Each valve of a high-pressure water pump closes a flat disc onto a replaceable seat, held in a pocket of the brass pump head.

Heights from the pocket floor:
- Pocket: 20 mm bore, 7 mm high; water enters through a hole of up to 11.5 mm in the floor
- O-ring 16.5 × 2, sealing in the bore near the floor. It may already lie in the pocket when the seat goes in
- Plastic cage: its ring rests on the seat at 4.5 mm, is 1.5 mm thick with a 16.7 mm bore, and snaps on by two barbs 15.2 mm apart
- Disc: 14.6 mm across, 4 mm high in the middle; its stop is at 14 mm and it must lift 2 to 3 mm

With the disc shut, 207 bar presses from above, 24 times a second. Water up to 60 °C. Six per pump, 36,000 a year.

Stainless 304, turned from bar, resists the water and the hammering of the disc. The sealing face is lapped flat at 7.5 mm, which gives the disc 2.5 mm of lift.

The nose is 16.9 mm across and leaves 1.55 mm to the bore, so the 2 mm ring is squeezed by 22 %. Its tip narrows to 16 mm in a 20° cone with rounded edges. It therefore enters a ring lying in the pocket without cutting it.

Pressure on the nose circle pushes the seat down with 20.7 MPa × 224 mm² = 4.6 kN. The end face has 90 mm², so the brass floor sees 51 MPa.

For the cage there is a 16 mm lip above a 15 mm neck. The barbs ride up a 30° slope and catch 0.4 mm behind the lip.

The part in FreeCAD (millimetres):

```python
"""Valve seat. Its O-ring slides up the tapered tip of the nose and seals in the bore; the cage snaps over the lip."""

import math
import FreeCAD as App
import Part
from FreeCAD import Vector

PLAY = 0.05  # running fits
GROOVE_DEEP = 1.55
GROOVE_WIDE = 2.7
THROAT_D = 11.5
SEAT_BORE_D = 20
SEAT_TIP_D, SEAT_TIP_ANGLE, SEAT_TIP_EDGE = 16, 20, 0.2  # the lead-in for the O-ring on the seat's nose, to ISO 3601-2
SEAT_SHOULDER, SEAT_H, SEAT_LIP_D, BARB, SNAP_PLAY = 4.5, 7.5, 16, 0.4, 0.1
CAGE_RING = 1.5


def slope(degrees):
    return math.tan(math.radians(degrees))


SEAT_R, SEAT_NOSE_R, SEAT_NECK_R = (SEAT_BORE_D - 2 * PLAY) / 2, SEAT_BORE_D / 2 - GROOVE_DEEP, SEAT_LIP_D / 2 - BARB - SNAP_PLAY
SEAT_LIP_Z, SEAT_RAMP_Z = SEAT_SHOULDER + CAGE_RING + SNAP_PLAY, SEAT_H - (BARB + SNAP_PLAY) / slope(30)
SEAT_TIP_L = (SEAT_NOSE_R - SEAT_TIP_D / 2) / slope(SEAT_TIP_ANGLE)
SEAT_NOSE = [(THROAT_D / 2, 0), (SEAT_TIP_D / 2, 0), (SEAT_NOSE_R, SEAT_TIP_L), (SEAT_NOSE_R, GROOVE_WIDE)]

lip = SEAT_LIP_D / 2

profile = [
    *SEAT_NOSE, (SEAT_R, GROOVE_WIDE), (SEAT_R, SEAT_SHOULDER), (SEAT_NECK_R, SEAT_SHOULDER),
    (SEAT_NECK_R, SEAT_LIP_Z), (lip, SEAT_LIP_Z), (lip, SEAT_RAMP_Z), (SEAT_NECK_R, SEAT_H), (THROAT_D / 2, SEAT_H),
]
points = [Vector(r, 0, z) for r, z in profile]
seat = Part.Face(Part.makePolygon(points + points[:1])).revolve(Vector(0, 0, 0), Vector(0, 0, 1), 360)

# both ends of the tapered tip
tip_edges = [
    e for e in seat.Edges
    if isinstance(e.Curve, Part.Circle)
    and e.Curve.Center.z < (SEAT_TIP_L + GROOVE_WIDE) / 2
    and e.Curve.Radius > (THROAT_D + SEAT_TIP_D) / 4
]
result = seat.makeFillet(SEAT_TIP_EDGE, tip_edges)
Part.show(result)
```
